Floor and both ends of a rail robot's body, washed by wet coal dust. Datum: middle of the underside; x along the rail, z up; mm.

- Side plates close it, outer faces at y ±128. A flat frame lies on top at z 132.
- Partitions stand at x 88 and −158. The bay between them is wet and must drain.
- An 8 kg camera head bolts below (40, 0): pilot 40, four M6 on 80. A beam above shares its load and drains at (60, 90).
- Sensor sleeves 56 × 22, round-ended, enter both ends at x ±278, z 48.
- Floor units: lamp 22 at (−222, −54), stop button 16 at (−208, −96), gas sensor 20 at (110, 14), microphone 12 at (108, −26), loudspeaker at (−210, 16).
- Openings at (50, −80), to reach the head's screws, and at (180, −80), to reach gas sensor and microphone. Their hatch has M3 screws at x 20, 68, 130, 192, 240, y −112 and −48.
- Trim: M4 at (−66, −112), (−20, −112), (66, 112), (20, 112).
- 150 a year.

The tub must be tight at its lower corners and carry many cut-outs, without the cost of a large mould. I fold it from one blank of 2 mm 5052 aluminium, cut by laser. Floor and ends are then one sheet with eight bends, and no seam crosses the belly. 5052 bends at an inside radius of 2 mm and welds well to the side plates.

The lower end edges are bevelled 18 by 22 and the upper ones 10 by 10. Lips 10 mm long turn inward at z 132, where the frame lands.

Two openings, 36 and 80 long by 48 wide, give fingers and keys their way in. A whole hand, some 90 broad, passes neither and goes in by the doors in the side plates. The two openings stay apart, so the partition at x 88 meets whole floor. Two slots of 36 × 5 at y ±111 drain the wet bay behind the beam, and the beam drains by its own hole. The gap of 3 mm between the beam's front wall, at x 85, and the partition at x 88 would hold water 22 mm deep, so it drains by a 5 mm hole of its own at (84, 90); the beam's bend stands clear of the sheet there. Seven 4 mm holes let the loudspeaker's sound through. Holes for M3 and M4 are 4.2 and 5.4, for clinch nuts, since 2 mm of sheet is thin for a thread. The sensor openings have 0.4 mm of play.

The model, in build123d:

```python
"""Tub."""

import math
from build123d import *

CLEAR = {2: 2.4, 3: 3.4, 4: 4.5, 5: 5.5, 6: 6.6, 8: 9}  # clearance holes, ISO 273
TUB_X, TUB_Y, TUB_H, TUB_T = 278, 128, 132, 2
TUB_BEVEL, TUB_BEVEL_H, TUB_BROW, TUB_LIP_X = 18, 22, 10, 258
HATCH_AT = (130, -80)
HATCH_W = 78
HATCH_SCREWS = [(x, y) for x in (-110, -62, 0, 62, 110) for y in (-32, 32)]
HATCH_OPENINGS = [(50, 36), (180, 80)]  # middle and length: to the head's screws, and to gas sensor and microphone
HATCH_WAY, DRAIN = HATCH_W - 30, (36, 5)  # the openings' width, and the drive bay's drain slots
BEZEL_Z = 48
SLEEVE_L = 56
SLEEVE_H = 22
LAMP_AT, STOP_BUTTON_AT, GAS_AT, MIC_AT = (-222, -54), (-208, -96), (110, 14), (108, -26)
SPEAKER_AT = (-210, 16)
SOUND_HOLE = 4
SOUND_HOLE_R = 10
PANEL_SCREWS = (-66, -20)
PANEL_SCREW_Y = 112
HEAD_X = 40
HEAD_PCD = 80
HEAD_PILOT = 40
BEAM_DRAIN = (60, 90)
GAP_DRAIN = (84, 90)  # between the beam's front wall and the partition
Z = Vector(0, 0, 1)
SIDES = (-1, 1)


def polar(radius, angle):
    return radius * math.cos(math.radians(angle)), radius * math.sin(math.radians(angle))


def four(radius, start=45):
    return [polar(radius, start + 90 * k) for k in range(4)]


def other_face(line, t):
    """The corners of a folded sheet's second face, which lies t to the left of the line."""
    ways = [(Vector(*b) - Vector(*a)).normalized() for a, b in zip(line, line[1:])]
    left = [Z.cross(w) for w in ways]
    return [tuple(Vector(*p) + (a + b) * (t / (1 + a.dot(b))))[:2] for p, a, b in zip(line, left[:1] + left, left + left[-1:])]


def folded(line, t, inside=1):
    """The section in XZ of a sheet that is bent along a line; the inside radius is given in thicknesses."""
    back = other_face(line, t)
    with BuildSketch(Plane.XZ) as section:
        Polygon(*line, *back[::-1], align=None)
        for a, b, c, behind in zip(line, line[1:], line[2:], back[1:]):
            turns_left = (b[0] - a[0]) * (c[1] - b[1]) > (b[1] - a[1]) * (c[0] - b[0])
            for corner, radius in zip((behind, b) if turns_left else (b, behind), (inside * t, inside * t + t)):
                fillet(section.vertices().sort_by_distance(corner)[0], radius)
    return section.sketch


TUB_LINE = [(s * x, z) for s in SIDES for x, z in [(TUB_X - TUB_BEVEL, 0), (TUB_X, TUB_BEVEL_H), (TUB_X, TUB_H - TUB_BROW), (TUB_X - TUB_BROW, TUB_H), (TUB_LIP_X, TUB_H)][::s]]
CLINCH_HOLE = {3: 4.2, 4: 5.4, 5: 6.4}
HATCH_NUTS = [(HATCH_AT[0] + x, HATCH_AT[1] + y) for x, y in HATCH_SCREWS]
PANEL_NUTS = [(-s * x, s * PANEL_SCREW_Y) for s in SIDES for x in PANEL_SCREWS]


def head_flange():
    """Four M6 on 80 round a pilot of 40, and the drain of the beam above them."""
    with BuildSketch() as holes:
        with Locations(BEAM_DRAIN):
            Circle(2.5)
        with Locations((HEAD_X, 0)):
            Circle(HEAD_PILOT / 2 + 0.15)
            with Locations(*four(HEAD_PCD / 2)):
                Circle(CLEAR[6] / 2)
    return holes.sketch


def sound_holes():
    with BuildSketch() as holes:
        Circle(SOUND_HOLE / 2)
        with PolarLocations(SOUND_HOLE_R, 6):
            Circle(SOUND_HOLE / 2)
    return holes.sketch


with BuildPart() as tub:
    extrude(folded(TUB_LINE, TUB_T), TUB_Y, both=True)
    with BuildSketch():
        add(head_flange())
        for points, d in (([LAMP_AT], 22.3), ([STOP_BUTTON_AT], 16.2), ([GAS_AT], 20.3), ([MIC_AT], 12.3), (HATCH_NUTS, CLINCH_HOLE[3]), (PANEL_NUTS, CLINCH_HOLE[4]), ([GAP_DRAIN], 5)):
            with Locations(*points):
                Circle(d / 2)
        for x, length in HATCH_OPENINGS:
            with Locations((x, HATCH_AT[1])):
                RectangleRounded(length, HATCH_WAY, 6)
        add(Pos(*SPEAKER_AT) * sound_holes())
        with Locations((-120, 0)):  # the drive bay drains
            with GridLocations(0, 222, 1, 2):
                SlotOverall(*DRAIN)
    extrude(amount=TUB_T, mode=Mode.SUBTRACT)
    with BuildSketch(Plane.YZ):
        with Locations((0, BEZEL_Z)):
            SlotOverall(SLEEVE_L + 0.4, SLEEVE_H + 0.4)
    extrude(amount=TUB_X, both=True, mode=Mode.SUBTRACT)

result = tub.part
```
